This part joins a rubber tyre to the shaft of a small gear motor on a classroom robot. Take the robot's outer side wall as datum and measure outward along the axle.

The acetal shaft is 5.4 mm across with two flats 3.7 mm apart. It ends at 7.1 mm and has a hole 1.7 mm across and 7 mm deep in its end. The tyre is 15 mm wide, centred at 12 mm. Its bore is 48.6 mm over the middle 12 mm and 50.6 mm beside that, and should be stretched by 1.2 mm on the diameter. Two bolt heads, 5.6 mm across and 2.4 mm high, stand on the wall 22.3 mm from the axis.

The motor stalls at 0.08 N m, and each wheel carries 2.4 N. Pupils pull at the wheels, yet we must be able to take them off. Quantity: 6,000 a year.

Loads are small and 6,000 a year pays for a mould, so I choose polypropylene, which is cheap and tough enough for a press fit.

The socket is 6 mm deep and 3.6 mm over its flats, 0.1 mm tight and without draft there, so it grips along its length. At stall the flats see about 6 MPa at their edges. A 2.2 x 9.5 mm tapping screw secures it: its seat is 3.5 mm above the socket's floor, so 6 mm enters the 7 mm hole. The hub stops 1.1 mm short of the wall, and the barrel passes the bolt heads by 2.1 mm.

The tyre sits on a 49.8 mm seat, 12 mm wide, between lips of 51.8 mm that keep it from walking off. The barrel is about 2 mm thick and the dished disc 1.8 mm, so they cool alike. Eight oval windows have collars, and 0.9 mm ribs tie hub, collars and barrel together.

CAD program (CadQuery, mm):

```python
"""Rim. Its origin is the wheel's middle, on the axle 12 mm out from the side wall; +z points away from the robot."""

import math
import cadquery as cq

SHEET = 1.9
DECK_W = 90
CASE_T = 18.8
SHAFT_D = 5.4
SHAFT_FLATS = 3.7
SHAFT_OUT = 9
RUN = 0.1
WHEEL_W = 15
TRACK = 114
RIM_D, RIM_INSIDE_D, RIM_MOUTH_D, RIM_MOUTH_DEPTH = 51.8, 45.6, 47.6, 1.5
SEAT_D, SEAT_W, SEAT_DRAFT = 49.8, 12, 0.1  # the tyre's bead lies between two lips
DISC_WALL, DISC_EDGE_R, DISC_EDGE_Z, DISC_MID, DISC_TOP_Z = 1.8, 21, 3.3, (14.4, 4.7), 5.4
HUB_D, HUB_END_Z, HUB_CAP_D, HUB_CAP_Z = 10, -10.9, 14, 6.7
WINDOWS, WINDOW_R, WINDOW_L, WINDOW_W, COLLAR_WALL, COLLAR_END_Z = 8, 14.9, 10, 8, 0.9, -3
DISC_BLEND_R, RIB_T, RIB_END_Z = 1.2, 0.9, -2
SOCKET_TAPER, LEAD_IN = 0.14, 0.5
SOCKET_FLATS = SHAFT_FLATS - 0.1  # the hub is a press fit on the shaft's flats
WHEEL_SCREW_L = 9.5
WHEEL_SCREW_HOLE_D = 2.6
WHEEL_SCREW_WELL_D = 4.8
WHEEL_SCREW_GRIP = 6  # in the shaft's end hole, short of its floor and of the bearing; the head lies deep in the hub
DRAFT = 1
GEARBOX_Y = DECK_W / 2 - SHEET - CASE_T / 2
SHAFT_END_Z = CASE_T / 2 + SHAFT_OUT
SOCKET_FLOOR_Z = GEARBOX_Y + SHAFT_END_Z - TRACK / 2
WHEEL_SCREW_Z = SOCKET_FLOOR_Z + WHEEL_SCREW_L - WHEEL_SCREW_GRIP


def slope(degrees):
    return math.tan(math.radians(degrees))


def two_flats(diameter, across, z):
    """A circle with flats toward +y and -y, at height z."""
    r, y = diameter / 2, across / 2
    x = math.sqrt(r**2 - y**2)
    return (
        cq.Workplane("XY", origin=(0, 0, z))
        .moveTo(-x, -y)
        .lineTo(x, -y)
        .threePointArc((r, 0), (x, y))
        .lineTo(-x, y)
        .threePointArc((-r, 0), (-x, -y))
        .close()
        .val()
    )


def rim_window(grow=0):
    """An oval window from the collar's end out through the disc, widening with its draft."""
    widen = (HUB_CAP_Z - COLLAR_END_Z) * slope(DRAFT)
    return (
        cq.Workplane("XY", origin=(WINDOW_R, 0, COLLAR_END_Z))
        .ellipse(WINDOW_L / 2 + grow, WINDOW_W / 2 + grow)
        .workplane(offset=HUB_CAP_Z - COLLAR_END_Z)
        .ellipse(WINDOW_L / 2 + grow + widen, WINDOW_W / 2 + grow + widen)
        .loft()
    )


def all_round(body):
    """The body once for each window, turned about the axle."""
    return cq.Workplane("XY").polarArray(0, 0, 360, WINDOWS).eachpoint(lambda loc: body.val().moved(loc))


def disc_face(drop=0):
    """The dished outer face of the disc in r and z, from the hub cap to the flat edge, lowered by drop."""
    return [(r, z - drop) for r, z in ((HUB_CAP_D / 2, DISC_TOP_Z), DISC_MID, (DISC_EDGE_R, DISC_EDGE_Z))]


half, lean = WHEEL_W / 2, slope(DRAFT)
lip, seat, inside, mouth = RIM_D / 2, SEAT_D / 2, RIM_INSIDE_D / 2, RIM_MOUTH_D / 2
outer, inner = disc_face(), disc_face(DISC_WALL)
back_z, step_z = DISC_EDGE_Z - DISC_WALL, half - RIM_MOUTH_DEPTH
hub_root = HUB_D / 2 + (inner[0][1] - HUB_END_Z) * lean

# collars round the windows, and ribs from hub to barrel
ribs = (
    cq.Workplane("XY", origin=(0, 0, DISC_TOP_Z))
    .polarArray((HUB_D / 2 + inside) / 2, 0, 360, WINDOWS)
    .rect(inside - HUB_D / 2 + RIB_T, RIB_T + 2 * (DISC_TOP_Z - RIB_END_Z) * lean)
    .extrude(RIB_END_Z - DISC_TOP_Z, taper=DRAFT)
)
middle = disc_face(DISC_WALL / 2)
web_space = (  # they end inside the disc's wall
    cq.Workplane("XZ")
    .moveTo(*middle[0])
    .threePointArc(middle[1], middle[2])
    .lineTo(lip, middle[-1][1])
    .lineTo(lip, -half)
    .lineTo(0, -half)
    .lineTo(0, middle[0][1])
    .close()
    .revolve(360, (0, 0, 0), (0, 1, 0))
)
web = ribs.union(all_round(rim_window(COLLAR_WALL))).intersect(web_space)

rim = (  # hub, disc and barrel
    cq.Workplane("XZ")
    .moveTo(*inner[0])
    .polyline([(hub_root, inner[0][1]), (HUB_D / 2, HUB_END_Z), (0, HUB_END_Z), (0, HUB_CAP_Z),
               (HUB_CAP_D / 2 - 0.2, HUB_CAP_Z), outer[0]], includeCurrent=True)
    .threePointArc(outer[1], outer[2])
    .polyline([(inside, DISC_EDGE_Z), (inside + (step_z - DISC_EDGE_Z) * lean, step_z), (mouth - 0.3, step_z), (mouth, half),
               (lip, half), (lip, SEAT_W / 2), (seat, SEAT_W / 2 - SEAT_DRAFT), (seat, SEAT_DRAFT - SEAT_W / 2), (lip, -SEAT_W / 2), (lip, -half),
               (mouth, -half), (mouth - 0.3, -step_z), (inside + (step_z + back_z) * lean, -step_z), (inside, back_z), inner[-1]],
              includeCurrent=True)
    .threePointArc(inner[1], inner[0])
    .close()
    .revolve(360, (0, 0, 0), (0, 1, 0))
)
rim = (
    rim.edges("%CIRCLE")
    .filter(lambda e: math.isclose(e.radius(), lip, abs_tol=1e-5) and math.isclose(abs(e.Center().z), half, abs_tol=1e-4))
    .fillet(LEAD_IN)
)
rim = rim.edges("%CIRCLE").filter(lambda e: math.isclose(e.radius(), inside, abs_tol=1e-5)).fillet(DISC_BLEND_R)
rim = rim.union(web).cut(all_round(rim_window()))

# takes the TT motor's 5.4 x 3.7 shaft; the flats grip, so they have no draft
socket = cq.Solid.makeLoft(
    [two_flats(SHAFT_D, SOCKET_FLATS, SOCKET_FLOOR_Z), two_flats(SHAFT_D + SOCKET_TAPER, SOCKET_FLATS, HUB_END_Z)], True
)
lead_in = cq.Solid.makeLoft(
    [two_flats(SHAFT_D + grow, SOCKET_FLATS + grow, z) for z, grow in ((HUB_END_Z + LEAD_IN, -RUN), (HUB_END_Z, 2 * LEAD_IN))], True
)
screw_hole = (
    cq.Workplane("XY", origin=(0, 0, SOCKET_FLOOR_Z))
    .circle(WHEEL_SCREW_HOLE_D / 2)
    .extrude(WHEEL_SCREW_Z - SOCKET_FLOOR_Z, taper=DRAFT)
)
screw_well = (
    cq.Workplane("XY", origin=(0, 0, WHEEL_SCREW_Z))
    .circle(WHEEL_SCREW_WELL_D / 2)
    .extrude(half - WHEEL_SCREW_Z, taper=-DRAFT)
)

result = rim.cut(cq.Workplane(obj=socket)).cut(cq.Workplane(obj=lead_in)).cut(screw_hole).cut(screw_well)
```
